- Closes the underside of a cast window-winder body on a sill, carries the chain's tray and steadies the feet of two gear axles. 60,000 a year; damp.
- Datum: x from mid-length, y from the room-side face, z from the sill.
- Cavity: x ±138.4 for y 1.6 to 32.9, with 7.9 mm front corners; x ±134.9 on to y 43.9. Cast features may sit 0.4 mm off along x.
- The body's bosses end at z = 2. From them 3 mm posts pass down at (±130, 9), (±130, 38.5), (-60, 38.5), (-5, 17.5) and (101.5, 22.3). All but the last are peened over beneath the plate, into heads 4.8 mm wide and 0.7 mm high.
- Axles, 5 mm: (-96.5, 20.4) and (-77.1, 20.4). The first pushes sideways with up to 230 N.
- The tray's 6 mm pads reach through to the sill at (-52, 19.3) and (112.5, 29.3).
- Solid screw bosses, 9 mm wide and round-ended about (±133, 25), run out to both ends and stand on the sill.

This is a flat closing plate with accurate holes, so it is blanked and pierced from 304 stainless in one compound die. At 0.8 mm it fits between the bosses and the sill, with 1.2 mm left below for the posts' ends. The axle's 230 N bears on 5 × 0.8 mm, or 58 MPa.

Only the two axle holes, 5.2 mm, place the plate. The post holes are slots 3.4 mm wide and 0.8 mm longer than that along x, so the casting's scatter in length cannot jam them, while they still hold the plate across. The pads get slots of 6.8 × 7.6 mm.

The outline is 275.2 × 41.5 mm and follows the cavity's step with 0.4 mm to the walls, and 0.4 mm more at each end for that scatter. Notches 10.6 mm wide, one in each end, let the screw bosses through, so the sill screws clamp solid metal and not this sheet.

The model, in FreeCAD:

```python
"""Base plate. The two axles place it; its other holes are slots along the housing.
z = 0 is its underside, 1.2 mm above the sill."""

from math import pi, sin
import FreeCAD as App
import Part
from FreeCAD import Vector

LENGTH = 280
DEPTH = 45.5
WALL = 1.6
BODY_W = 34.5
CORNER_R = 9.5
STEP_L = 273
SILL_X = 133
SILL_Y = 25
SILL_D = 5
BASE_T = 0.8
POST_D = 3
PLAY, END_PLAY, DRIFT = 0.2, 0.4, 0.8  # between two pieces, over a stack of them, and more over the casting's length
PITCH = 12.7
CHAIN_X = -107.3
RUN_Y = 9.6
TURN_X = 101.5
TURN_R = 12.7
PAD_D = 6
SPROCKET_TEETH = 5
PINION_TEETH = 16
IDLER_TEETH = 15
MODULE = 1.25
AXLE_D = 5
PLATE_RIBS = (-52, 4)
WRAP_R = PITCH / 2 / sin(pi / SPROCKET_TEETH)
GEAR_Y, TURN_Y = RUN_Y + WRAP_R, RUN_Y + TURN_R
SPROCKET_X = CHAIN_X + WRAP_R
IDLER_X = SPROCKET_X + (PINION_TEETH + IDLER_TEETH) * MODULE / 2
AXLES = [(SPROCKET_X, GEAR_Y), (IDLER_X, GEAR_Y)]
POSTS = [(-130, 9), (-130, 38.5), (130, 9), (130, 38.5), (-60, 38.5), (-5, 17.5), (TURN_X, TURN_Y)]
PADS = [(PLATE_RIBS[0], TURN_Y - 3), (TURN_X + 11, TURN_Y + 7)]  # where the tray's pads reach through to the sill


def rounded(points, thickness):
    """A polygonal plate from (x, y, corner radius)."""
    corners = [Vector(x, y, 0) for x, y, _ in points]
    outline = Part.makePolygon(corners + corners[:1])
    body = Part.Face(outline).extrude(Vector(0, 0, thickness))
    for x, y, radius in points:
        corner = Vector(x, y, thickness / 2)
        edge = min(body.Edges, key=lambda e: e.CenterOfMass.distanceToPoint(corner))
        body = body.makeFillet(radius, [edge])
    return body


def slot(x, y, travel, d, height):
    """A slot along x, with its end centres travel apart."""
    r = d / 2
    left, right = x - travel / 2, x + travel / 2
    outline = Part.Wire([
        Part.LineSegment(Vector(left, y - r, 0), Vector(right, y - r, 0)).toShape(),
        Part.Arc(Vector(right, y - r, 0), Vector(right + r, y, 0), Vector(right, y + r, 0)).toShape(),
        Part.LineSegment(Vector(right, y + r, 0), Vector(left, y + r, 0)).toShape(),
        Part.Arc(Vector(left, y + r, 0), Vector(left - r, y, 0), Vector(left, y - r, 0)).toShape(),
    ])
    return Part.Face(outline).extrude(Vector(0, 0, height))


def sill_bosses(gap, height):
    """They reach down through the base plate, so that the sill screws clamp on solid metal."""
    d = SILL_D + 4 + 2 * gap
    return [slot(x, SILL_Y, 8, d, height) for x in (-SILL_X - 4, SILL_X + 4)]


gap = WALL + END_PLAY
x, step_x, y = (LENGTH - DRIFT) / 2 - gap, (STEP_L - DRIFT) / 2 - gap, BODY_W - gap
half = [(x, gap, CORNER_R - gap), (x, y, 1), (step_x, y, 0.8), (step_x, DEPTH - gap, 1)]

plate = rounded(half + [(-px, py, r) for px, py, r in reversed(half)], BASE_T)
holes = [Part.makeCylinder((AXLE_D + PLAY) / 2, BASE_T, Vector(px, py, 0)) for px, py in AXLES]
for places, d in ((POSTS, POST_D + END_PLAY), (PADS, PAD_D + 2 * END_PLAY)):
    holes += [slot(px, py, DRIFT, d, BASE_T) for px, py in places]
holes += sill_bosses(DRIFT, BASE_T)

result = plate.cut(holes)
Part.show(result)
```
